Behind a removable plastic cover, a surveying instrument has a service opening of 85 × 35 mm, and this seal keeps jets of water and dust (IP55) out of it. The cover is a hollow shell; its rim is 104 × 54 mm outside with 7 mm corners, centred on the opening, and only 2.3 mm wide. Six M2.5 screws pass at (±47, ±15) and (0, ±22) mm from the centre, each through a collar 4.9 mm across that stops on the painted casting and leaves a gap of 0.8 mm under the rim and under the 7.6 mm boss round each collar. The cover is soft, so no screw should have to press with more than 50 N, and the seal must survive being opened for service between −10 and 40 °C; 1,500 are made a year.

With the gap fixed at 0.8 mm by the collars, the seal's free thickness sets its pressure. Closed-cell foam of 1.2 mm is squeezed by a third. The rim and the bosses press on only about 750 mm² of it; at about 0.07 MPa that makes 53 N, or 9 N a screw, which the plastic cover bears without bowing between them. Solid rubber squeezed as far would press many times harder.

The seal is one flat frame, cut from sheet on a steel-rule die. Its outside, 103.6 × 53.6 mm, stays 0.2 mm inside the cover's rim and out of sight. The inside is 84 × 33 mm, so the foam covers the casting right up to the opening's edge.

The six holes are 5.1 mm and fit closely round the collars, which also hold the seal in place while the cover is put on. At least 2.2 mm of foam remains on each side of every hole. On the outer side rim and boss squeeze all of it, but toward the opening only the 1.25 mm under the boss. Water from outside must pass both, so it has no shorter way past a screw than under the rim elsewhere; down the screw itself, a nylon sealing washer under the head and those 1.25 mm stand in its way.

CAD program (build123d, mm):

```python
"""Rear gasket, lying flat, with y upward on the instrument. The centre of the service opening is at (0, 117)."""

import math
from build123d import *

GASKET_FREE = 1.2
HATCH_X, HATCH_Z, LID_X, LID_Z = 42, (100, 134), 52, (90, 144)
HATCH_SCREWS = [(x, z) for x in (-47, 47) for z in (102, 132)] + [(0, 95), (0, 139)]
Z = Vector(0, 0, 1)
SUB = Mode.SUBTRACT


def rect(u0, u1, v0, v1):
    return [(u0, v0), (u1, v0), (u1, v1), (u0, v1)]


def outline(points, radius=0, inset=0):
    """A closed line through corners (u, v) or (u, v, radius), moved inward by inset."""
    if sum(a[0] * b[1] - a[1] * b[0] for a, b in zip(points, points[1:] + points[:1])) < 0:
        points = points[::-1]
    corners = []
    for before, p, after in zip(points[-1:] + points, points, points[1:] + points[:1]):
        at = Vector(p[:2])
        a, b = (at - Vector(before[:2])).normalized(), (Vector(after[:2]) - at).normalized()
        turn = math.atan2(a.cross(b).Z, a.dot(b))
        inward = Z.cross(a + b).normalized()
        at += inward * (inset / math.cos(turn / 2))
        r = p[2] if len(p) > 2 else radius
        r = r and max(r - math.copysign(1, turn) * inset, 0.3)
        leg = r * abs(math.tan(turn / 2))
        corners.append((at - a * leg, at + inward * math.copysign(r / math.cos(turn / 2) - r, turn), at + b * leg, r))
    edges = []
    for (start, middle, end, r), following in zip(corners, corners[1:] + corners[:1]):
        edges += [Edge.make_three_point_arc(start, middle, end)] if r else []
        edges += [Edge.make_line(end, following[0])] if (following[0] - end).length > 1e-6 else []
    return Wire(edges)


def prism(plane, points, start, end, radius=0, inset=0):
    return Solid.extrude(plane.offset(start) * Face(outline(points, radius, inset)), plane.z_dir * (end - start))


with BuildPart() as gasket:
    add(prism(Plane.XY, rect(-LID_X, LID_X, *LID_Z), 0, GASKET_FREE, 7, 0.2))
    add(prism(Plane.XY, rect(-HATCH_X, HATCH_X, HATCH_Z[0] + 0.5, HATCH_Z[1] - 0.5), 0, GASKET_FREE, 5), mode=SUB)
    with Locations(*HATCH_SCREWS):
        Cylinder(2.55, 3, mode=SUB)

result = gasket.part
```
